A robot's wrist needs a fork that holds its tilting head and houses the tilt drive. Datum: the wrist centre; x forward, y along the tilt axis.

- Forearm flange at x −475: Ø232, Ø170 spigot 5 long, ten M12 and an 8 mm dowel on R101.
- Head: reaches back to x −195 as it tilts, from y −118 to 100.
- Reducer on the tilt axis: Ø160 body, flange seat at y 126, ten M8 on R90.
- Opposite bearing stub: Ø76 spigot, seat at y −137, four M6 on R46.
- Motor: 100 square, 215 long, parallel to y at x −305, seat at y 128; Ø80 pilot, four M8 on R57.5.
- Gears between motor and reducer: y 150 to 168, in oil; middle gear at x −176, on a Ø20 pin.
- A cable loops round the tilt axis at radius 63, near y −149.
- Along the forearm: motor cables in its Ø144 bore, and two Ø8 tool hoses in a duct 60 wide that reaches out to y −124. The hoses pass the flange at y −102, in a way 20 wide.
- Peak torque 2,400 N m about x and about y.
- 300 a year.

Fork, motor room, oil pocket and cable pocket in one stiff piece make this a cored sand casting. Ductile iron suits the peak loads and the threads.

The cheeks start at y ±120, clear of the head; the reducer's boss reaches in to 104. The gear cheek is 52 thick, because it holds reducer and gears side by side. The cable cheek is 30, of which a 15 deep pocket takes most of the cable loop's clamps; they stand 6 proud of the cheek's face, so the cover over them is domed. Twist about x puts about 2,400 / 0.215 = 11 kN on each cheek, 230 from the root. The pocketed cheek is 196 high there and sees about 17 MPa. Blends of 38 ease the fork's corners.

The motor slides in from the cable side, through a cored room 112 square, on to a milled seat 108 square. It lies across the body, behind the head's sweep.

The foot, both cheek faces and all seats are milled. An oil plug sits on a milled boss.

The part in CadQuery (millimetres):

```python
"""Wrist housing."""

from math import cos, radians, sin, tan
import cadquery as cq

WRIST_REACH = 1475  # elbow to the wrist centre
STOCK = 3  # on machined faces of castings
LEAD = 1  # lead-in chamfer
PITCH = {4: 0.7, 5: 0.8, 6: 1, 8: 1.25, 10: 1.5, 12: 1.75, 16: 2, 20: 2.5, 24: 3}
PLUG_SEAT = 44  # milled across a boss, for the sealing ring of an oil plug
GAUGE = 8  # each axis has a reamed seat on both of its links; a setting gauge fits the pair at zero only
WRIST_MOTOR = dict(pilot=80, circle=57.5)  # servo frame 100, its pilot turned down for the O-ring
MOTOR_ROOM, ROOM_CORNER, MOTOR_SEAT, SEAT_CORNER = 112, 22, 108, 25  # the cored room round a wrist motor, and the milled seat under its whole flange
CORNERS = (45, 135, 225, 315)
MODULE_5 = 2
PINION_5 = 45
IDLER_5 = 84
WHEEL_5 = 92
X, Y, Z = cq.Vector(1, 0, 0), cq.Vector(0, 1, 0), cq.Vector(0, 0, 1)
NEAR = cq.Plane.named("XZ")
FORE = cq.Plane.named("YZ")


def on(point, way):
    """The place whose origin is point and whose Z is way, along one of the axes."""
    return cq.Location(cq.Plane(cq.Vector(point), cq.Vector(way.y, way.z, way.x), way))


def ring(radius, angles, level, plane, about=(0, 0)):
    """Points on a bolt circle; angles is a list, or a count that starts half a step round."""
    angles = [(k + 0.5) * 360 / angles for k in range(angles)] if isinstance(angles, int) else angles
    return [plane.toWorldCoords((about[0] + radius * cos(radians(a)), about[1] + radius * sin(radians(a)), level)) for a in angles]


def outline(corners):
    """A sketch through corners (u, v) or (u, v, radius), counterclockwise."""
    sketch = cq.Sketch().polygon([c[:2] for c in [*corners, corners[0]]])
    for u, v, radius in (c for c in corners if len(c) == 3):
        sketch = sketch.reset().vertices(cq.selectors.NearestToPointSelector((u, v, 0))).fillet(radius)
    return sketch.reset()


def oblong(u0, u1, v0, v1, radius):
    return outline([(u0, v0, radius), (u1, v0, radius), (u1, v1, radius), (u0, v1, radius)])


def both_sides(half):
    """Corners that are symmetric about the u axis, from those of one side."""
    return [(c[0], -c[1], *c[2:]) for c in half] + [c for c in reversed(half) if c[1]]


def prism(sketch, plane, start, end):
    return cq.Workplane(plane).workplane(offset=start).placeSketch(sketch).extrude(end - start)


def turned(profile, place):
    """A solid of revolution through (radius, z)."""
    return cq.Workplane("XZ").polyline(profile).close().revolve(360, (0, 0, 0), (0, 1, 0)).val().moved(place)


def boss(point, way, radius, height, draft=3):
    """A drafted round pad whose top is at point."""
    return turned([(0, 0), (radius, 0), (radius + height * tan(radians(draft)), -height), (0, -height)], on(point, way))


# Cutting tools: way points out of the metal; a face takes depth off above its points, all others go depth below them.
def tools(way, points, wall):
    profile = [(0, 0), *wall, (0, wall[-1][1])]
    return cq.Compound.makeCompound([turned(profile, on(point, way)) for point in points])


def face(way, points, d, depth=STOCK + 1):
    return tools(way, points, [(d / 2, 0), (d / 2, depth)])


def drill(way, points, d, depth):
    return tools(way, points, [(d / 2, 0), (d / 2, -depth)])


def bore(way, points, d, depth):
    return tools(way, points, [(d / 2 + LEAD, 0), (d / 2, -LEAD), (d / 2, -depth)])


def tap(way, points, d, depth):
    core = d / 2 - PITCH[d] / 2
    return tools(way, points, [(d / 2, 0), (d / 2, -depth), (core, -depth), (core, -depth - 3 * PITCH[d])])


COLLAR_R = 116
WRIST_FOOT = 1000
COLLAR_SCREWS, COLLAR_SPIGOT, TUBE_BORE = 101, 170, 144
HOSE_WAY, HOSE_WAY_D = 102, 20  # the tool hoses' way through the forearm flange: its distance from the x axis, and its width
GUARD_HALF = 30
GUARD_HIGH = 124
WRIST_BACK, FORK_GAP, FORK_BACK, FORK_BLEND = WRIST_FOOT - WRIST_REACH, 120, -230, 40
WRIST_ROWS = [(-440, 115, 115, 0.55), (-405, 131, 118, 0.64), (-365, 143, 124, 0.76), (-320, 146, 124, 0.86), (-275, 146, 121, 0.92), (FORK_BACK, 146, 116, 0.95)]  # x, half width, half height, fullness
CABLE_FACE = -150
GEAR_FACE = 172
GEAR_POCKET = 146
CABLE_CHEEK = [(-436, 40, 25), (-355, 93, 60), (-237, 98, 500), (-95, 96, 500), (55, 93, 110), (156, 0, 62)]
IDLER_X = -MODULE_5 * (IDLER_5 + WHEEL_5) / 2
MOTOR_5_X, MOTOR_5_FACE = IDLER_X - MODULE_5 * (PINION_5 + IDLER_5) / 2, 128
GEAR_CHEEK = [(-372, 46, 40), (-290, 72, 60), (-240, 112, 40), (-30, 116)]
GEAR_CHEEK_R = 130
GAUGE_5_AT = cq.Vector(-20, 143, GEAR_CHEEK_R + 2)
GEAR_COVER_SCREWS = [(x, side * z) for x, z in ((-353, 37), (-250, 84), (-92, 96), (20, 113), (104, 48)) for side in (-1, 1)]
CABLE_COVER_SCREWS = [(x, side * z) for x, z in ((-420, 32), (-165, 86), (108, 24)) for side in (-1, 1)]
REDUCER_5_SEAT = 126
REDUCER_5_D = 160
CASE_5_SCREWS = 90
CHEEK_FLOOR, CHEEK_POCKET, TRUNNION_SCREWS = -135, 76, 46
LOOP_R = 63  # the cable loops round the tilt axis, just inside the pocket's wall
WRIST_CLAMPS = [cq.Vector(x, CHEEK_FLOOR, side * LOOP_R) for x, side in ((-165, -1), (-45, -1), (-45, 1))]
WRIST_PLUG = cq.Vector(IDLER_X, 152, -117)
WRIST_CUTS = {
    "cross holes": drill(Y, [(x, GEAR_POCKET, 0) for x in (-392, IDLER_X)], 6.8, 64),
    "cheek holes": drill(Y, [(x, GEAR_FACE + STOCK, z) for x, z in GEAR_COVER_SCREWS[6:8]], 5, 56),
    "clamp holes": drill(-Y, WRIST_CLAMPS, 6.8, 18),
    "drain": drill(-Y, [(IDLER_X, CHEEK_FLOOR, 0)], 6.8, 18),
    "foot face": face(-X, [(WRIST_BACK, 0, 0)], 270),
    "foot pilot": bore(-X, [(WRIST_BACK, 0, 0)], COLLAR_SPIGOT, 6),
    "foot screws": tap(-X, ring(COLLAR_SCREWS, 10, WRIST_BACK, FORE), 12, 22),
    "foot dowel": drill(-X, ring(COLLAR_SCREWS, [0], WRIST_BACK, FORE), 8, 12),
    "reducer room": bore(Y, [(0, GEAR_FACE, 0)], 198, GEAR_FACE - REDUCER_5_SEAT),
    "reducer seat": bore(Y, [(0, REDUCER_5_SEAT, 0)], REDUCER_5_D, 23),
    "case screws": tap(Y, ring(CASE_5_SCREWS, 10, -REDUCER_5_SEAT, NEAR), 8, 15),
    "motor pilot": bore(Y, [(MOTOR_5_X, GEAR_POCKET, 0)], WRIST_MOTOR["pilot"], 22),
    "idler pin": drill(Y, [(IDLER_X, GEAR_POCKET, 0)], 20, 28),
    "gauge seat": drill(Z, [GAUGE_5_AT], GAUGE, 14),
    "gear cover screws": tap(Y, [(x, GEAR_FACE, z) for x, z in GEAR_COVER_SCREWS], 6, 13),
    "plug seat": face(-Z, [WRIST_PLUG], PLUG_SEAT),
    "oil plug": tap(-Z, [WRIST_PLUG], 20, 35),
    "motor face": prism(
        oblong(MOTOR_5_X - MOTOR_SEAT / 2, MOTOR_5_X + MOTOR_SEAT / 2, -MOTOR_SEAT / 2, MOTOR_SEAT / 2, SEAT_CORNER),
        NEAR, -MOTOR_5_FACE, STOCK + 0.5 - MOTOR_5_FACE,
    ),
    "motor screws": tap(-Y, ring(WRIST_MOTOR["circle"], CORNERS, -MOTOR_5_FACE, NEAR, (MOTOR_5_X, 0)), 8, 21),
    "trunnion face": face(-Y, [(0, CHEEK_FLOOR - 2, 0)], 118),
    "trunnion seat": bore(-Y, [(0, CHEEK_FLOOR - 2, 0)], 76, 18),
    "trunnion screws": tap(-Y, ring(TRUNNION_SCREWS, CORNERS, 2 - CHEEK_FLOOR, NEAR), 6, 11),
    "cable cover screws": tap(-Y, [(x, CABLE_FACE, z) for x, z in CABLE_COVER_SCREWS], 6, 14),
    "clamps": tap(-Y, WRIST_CLAMPS, 8, 21),
}


def wrist_body():
    """The swell from the round foot to the root of the fork."""
    rows = []
    for x, half_y, half_z, full in WRIST_ROWS:
        quarters = [
            cq.Edge.makeBezier([cq.Vector(x, *p) for p in ((u, 0), (u, v * full), (u * full, v), (0, v))])
            for u in (-half_y, half_y)
            for v in (-half_z, half_z)
        ]
        row = quarters[0]
        for quarter in quarters[1:]:  # joined into one smooth closed curve
            row = row.fuse(quarter).clean()
        rows.append(cq.Face.makeFromWires(cq.Wire.combine(row.Edges())[0]).clean().outerWire())
    return cq.Workplane(obj=cq.Solid.makeLoft(rows))


def gear_cheek():
    return (
        prism(outline(both_sides(GEAR_CHEEK)), NEAR, -GEAR_FACE, -FORK_GAP)
        .union(cq.Workplane("XZ", origin=(0, GEAR_FACE, 0)).circle(GEAR_CHEEK_R).extrude(GEAR_FACE - FORK_GAP))
        .edges("|Y")
        .edges(cq.selectors.BoxSelector((-80, 100, -125), (-40, 190, 125)))
        .fillet(60)
    )


def wrist_housing_blank():
    back = WRIST_BACK - STOCK
    part = (
        wrist_body()
        .union(cq.Workplane("YZ", origin=(back, 0, 0)).circle(COLLAR_R).extrude(WRIST_ROWS[0][0] - back))
        .union(prism(outline(both_sides(CABLE_CHEEK)), NEAR, FORK_GAP, -CABLE_FACE))
        .union(gear_cheek())
    )
    guard = [(WRIST_BACK + 1, -90), (WRIST_BACK + 1, -GUARD_HIGH), (-436, CABLE_FACE + 3), (-380, CABLE_FACE + 3), (-380, -90)]
    part = part.union(cq.Workplane("XY").polyline(guard).close().extrude(GUARD_HALF, both=True))
    part = part.union(prism(oblong(-48, 4, 124, 164, 3), "XY", 110, GAUGE_5_AT.z))  # pad for the setting gauge
    for side in (-1, 1):  # blends at the root of the fork
        root = [(FORK_BACK - 2, side * (FORK_GAP + 2)), (FORK_BACK + FORK_BLEND, side * (FORK_GAP + 2)), (FORK_BACK - 2, side * (FORK_GAP - FORK_BLEND))]
        part = part.union(cq.Workplane("XY").polyline(root).close().extrude(92, both=True))
    return part.union(boss((0, 104, 0), -Y, 100, 17, 20)).union(boss(WRIST_PLUG - Z * STOCK, -Z, 18, 8 + STOCK))


def wrist_housing_rooms():
    """The room for the tilt motor, the gear pocket, the cable pocket and the hoses' way out."""
    half = MOTOR_ROOM / 2
    part = (
        prism(oblong(-122, 110, -88, 88, 64), FORE, -372, FORK_BACK - 14)
        .union(turned([(0, WRIST_BACK - 30), (TUBE_BORE / 2, WRIST_BACK - 30), (TUBE_BORE / 2, -450), (86, -430), (86, -365), (0, -365)], on((0, 0, 0), X)))
        .union(prism(oblong(MOTOR_5_X - half, MOTOR_5_X + half, -half, half, ROOM_CORNER), NEAR, STOCK - MOTOR_5_FACE, 190))
        .union(prism(oblong(-412, -340, -26, 26, 12), NEAR, 0, 190))
    )
    floor = HOSE_WAY_D / 2 - HOSE_WAY
    hoses = outline([(WRIST_BACK - 10, -160), (-440, -160), (-455, floor, 25), (WRIST_BACK - 10, floor)])
    part = part.union(prism(hoses, "XY", -HOSE_WAY_D / 2, HOSE_WAY_D / 2))  # the tool's hoses come out here
    cheek = outline(both_sides([(-345, CHEEK_POCKET, 20), (CHEEK_POCKET, CHEEK_POCKET, CHEEK_POCKET - 2)]))
    part = part.union(prism(cheek, NEAR, -CHEEK_FLOOR, 190)).cut(boss((0, CHEEK_FLOOR - 2 - STOCK, 0), -Y, 56, 8))
    for x, pocket, floor, inner in ((MOTOR_5_X, 51, GEAR_POCKET, 37), (0, 96, REDUCER_5_SEAT + STOCK, REDUCER_5_D / 2 - STOCK)):
        part = part.union(turned([(0, 90), (inner, 90), (inner, floor), (pocket, floor), (pocket, 200), (0, 200)], on((x, 0, 0), Y)))
    return (
        part
        .union(cq.Workplane("XZ", origin=(IDLER_X, 200, 0)).circle(90).extrude(200 - GEAR_POCKET))
        .union(cq.Workplane("XZ", origin=(0, -90, 0)).circle(35).extrude(90))
    )


part = wrist_housing_blank().cut(wrist_housing_rooms())
for cut in WRIST_CUTS.values():
    part = part.cut(cut)

result = part
```
